Behind a robot's forearm gearbox lies a greased chamber in which a flat cable winds round a pipe. It needs a lid. Positions in mm from the pipe's axis, seen from behind, U right and V up:
- Chamber: 174 across, with a cable inlet that opens the same face from U −89 to −10 and V −81 to −49.
- The housing's face round it is an octagon 200 across flats, and runs on down past the inlet to V −109. It takes M5 threads, and a 1 mm flat gasket lies on it.
- The pipe is 84 across and turns ±200°. A lip seal 84 × 94 × 5 runs on it and belongs in the lid.
- The cable's edge slides along the inside, over a stuck-on film.
- A light conduit bracket, 90 wide, shares the lowest screws.
- Coolant splash outside; 1,500 a year.

The seal sets the thickness. Its seat is 94 mm across and 5 deep, bored from outside, and 1 mm of floor with an 88 mm hole stops the seal going through. That makes a 6 mm plate, flat on the inside for the sliding cable.

A flat part suits laser cutting, with one boring cut for the seal. I use aluminium 5052-H32, painted: it resists splash and the loads are small.

The outline follows the octagon and runs down over the inlet's corner. Eight M5 screws stand on a 190 mm circle, just outside the chamber. That circle does not enclose the inlet, so two more go below it, at (0, −97) and (−86, −94), to press the gasket there. The three lowest screws near the middle also hold the conduit bracket.

The part in build123d (millimetres):

```python
"""Closing plate, seen from behind: X is U and Y is V + 250, so the pipe's axis stands at (0, 250). Z = 0 is the inside.
CLOSING_PLATE and CLOSING_SCREWS give places as seen from the front; from_behind mirrors them."""

import math
from collections import namedtuple
from build123d import *

Flat = namedtuple("Flat", "name side level top corners", defaults=[None])
Bore = namedtuple("Bore", "name side level floor at d cored seat island ramp", defaults=[0, False, 0, None])


def polar(d, angle, at=(0, 0)):
    return at[0] + d / 2 * math.cos(math.radians(angle)), at[1] + d / 2 * math.sin(math.radians(angle))


def circle_of(d, count, first=0, at=(0, 0)):
    return [polar(d, first + 360 * k / count, at) for k in range(count)]


def from_behind(points):
    return [(-u, *rest) for u, *rest in points]


def oblong(u0, u1, v0, v1, r=0):
    return [(u0, v0, r), (u1, v0, r), (u1, v1, r), (u0, v1, r)]


def flare(ramp):
    """Width and depth of the ramp that leads a seal into its bore."""
    return ramp.length * math.tan(math.radians(ramp.angle)), ramp.length


ELBOW_OFFSET = 250
CENTRE = (0, 0)
J4_AT = (0, ELBOW_OFFSET)
LEAD = 0.5
PITCH = {3: 0.5, 4: 0.7, 5: 0.8, 6: 1, 8: 1.25, 10: 1.5, 12: 1.75, 14: 2, 16: 1.5, 20: 1.5, 32: 1.5}  # from M16 on, the fine threads of glands and sight glasses
CLEAR = {3: 3.4, 4: 4.5, 5: 5.5, 6: 6.6, 8: 9, 10: 11, 12: 13.5, 14: 15.5, 16: 18}
DRILL_POINT = 140
J4_REAR_SEAL = (84, 94, 5)
CLOSING_PLATE = [(97, 146, 8), (97, 290, 8), (40, 347, 8), (-40, 347, 8), (-97, 290, 8), (-97, 210, 8), (-52, 165, 8), (-52, 146, 8)]
CLOSING_SCREWS, CLOSING_THICKNESS = circle_of(190, 8, 22.5, J4_AT) + [(0, 153), (86, 156)], 6
WAY = {sign + axis: Vector(*(float(sign + "1") * (axis == a) for a in "XYZ")) for sign in "+-" for axis in "XYZ"}


def point(side, level, u=0, v=0):
    return Vector({"X": (level, u, v), "Y": (u, level, v), "Z": (u, v, level)}[side[1]])


def seat(side, level, at=CENTRE):
    """A place on a face, with Z the way that the face looks."""
    return Plane(point(side, level, *at), x_dir=(0, 1, 0) if side[1] == "X" else (1, 0, 0), z_dir=WAY[side]).location


def outline(corners, side="+Z", level=0):
    """A sketch of straight lines with rounded corners."""
    spots, turns, edges = [point(side, level, *c[:2]) for c in corners], [], []
    for k, (here, corner) in enumerate(zip(spots, corners)):
        r = corner[2] if len(corner) > 2 else 0
        a, b = (spots[k - 1] - here).normalized(), (spots[(k + 1) % len(spots)] - here).normalized()
        half = math.radians(a.get_angle(b)) / 2
        turns.append([here + a * r / math.tan(half), here + (a + b).normalized() * (r / math.sin(half) - r), here + b * r / math.tan(half)] if r else [here])
    for turn, following in zip(turns, turns[1:] + turns[:1]):
        edges += [Edge.make_three_point_arc(*turn)] if len(turn) > 1 else []
        edges.append(Edge.make_line(turn[-1], following[0]))
    face = Face(Wire(edges))
    return face if face.normal_at().dot(WAY[side]) > 0 else -face


def pad(corners, side, start, end, mode=Mode.ADD):
    extrude(outline(corners, side, start), abs(end - start), dir=point(side, end - start), mode=mode)


def spun(profile, axis="Z", at=(CENTRE,), mode=Mode.ADD):
    """Revolves a profile of (radius, place along the axis) about that axis, at each place."""
    solid = Solid.revolve(outline(profile, "+Y"), 360, Axis.Z)
    add([seat("+" + axis, 0, p) * solid for p in at], mode=mode)


def pilot(holes):
    """Diameter and depth of the drill that goes ahead of a tap or reamer; other holes keep their own."""
    d, depth = holes.d, holes.depth
    return (d - PITCH[d], depth + 2 * PITCH[d]) if holes.kind == "tap" else (round(d - 0.2, 1), depth + 1) if holes.kind == "ream" else (d, depth)


def lead_in(bore):
    """Width and depth of a seat's chamfer or ramp."""
    return flare(bore.ramp) if bore.ramp else (LEAD, LEAD)


def machine(cuts):
    """Faces, bores and holes, in the order listed."""
    for cut in cuts:
        out = float(cut.side[0] + "1")
        if isinstance(cut, Flat):
            pad(cut.corners or oblong(-1000, 1000, -1000, 1000), cut.side, cut.level, cut.top + out, Mode.SUBTRACT)
            continue
        r = cut.d / 2
        if isinstance(cut, Bore):
            depth = abs(cut.floor - cut.level)
            wide, deep = lead_in(cut)
            profile = [(cut.island / 2, 0), *([(r + wide, 0), (r, deep)] if cut.seat else [(r, 0)]), (r, depth), (cut.island / 2, depth)]
        elif cut.kind == "sink":
            profile = [(0, 0), (r, 0), (0, r)]
        else:
            d, depth = pilot(cut)
            tip = 0 if cut.kind in ("flat", "seat") else d / 2 / math.tan(math.radians(DRILL_POINT / 2))
            profile = [(0, -1), (r, -1), (r, cut.depth), *([(d / 2, cut.depth), (d / 2, depth)] if d < cut.d else []), (0, depth + tip)]
        spun([(radius, cut.level - out * down) for radius, down in profile], cut.side[1], cut.at, Mode.SUBTRACT)


Blank = namedtuple("Blank", "thickness corners holes windows", defaults=[(), ()])
CLOSING = Blank(CLOSING_THICKNESS, from_behind(CLOSING_PLATE), [(CLEAR[5], from_behind(CLOSING_SCREWS)), (J4_REAR_SEAL[1] - 6, [J4_AT])])
CLOSING_CUTS = [Bore("Seal seat", "+Z", CLOSING_THICKNESS, CLOSING_THICKNESS - J4_REAR_SEAL[2], [J4_AT], J4_REAR_SEAL[1], J4_REAR_SEAL[1] - 6, True)]
blank = CLOSING
cuts = CLOSING_CUTS

with BuildPart() as piece:
    with BuildSketch():
        if isinstance(blank.corners, list):
            add(outline(blank.corners))
        else:
            Circle(blank.corners / 2)
        for window in blank.windows:
            add(outline(window), mode=Mode.SUBTRACT)
        for d, places in blank.holes:
            with Locations(*places):
                Circle(d / 2, mode=Mode.SUBTRACT)
    extrude(amount=blank.thickness)
    machine(cuts)

result = piece.part
```
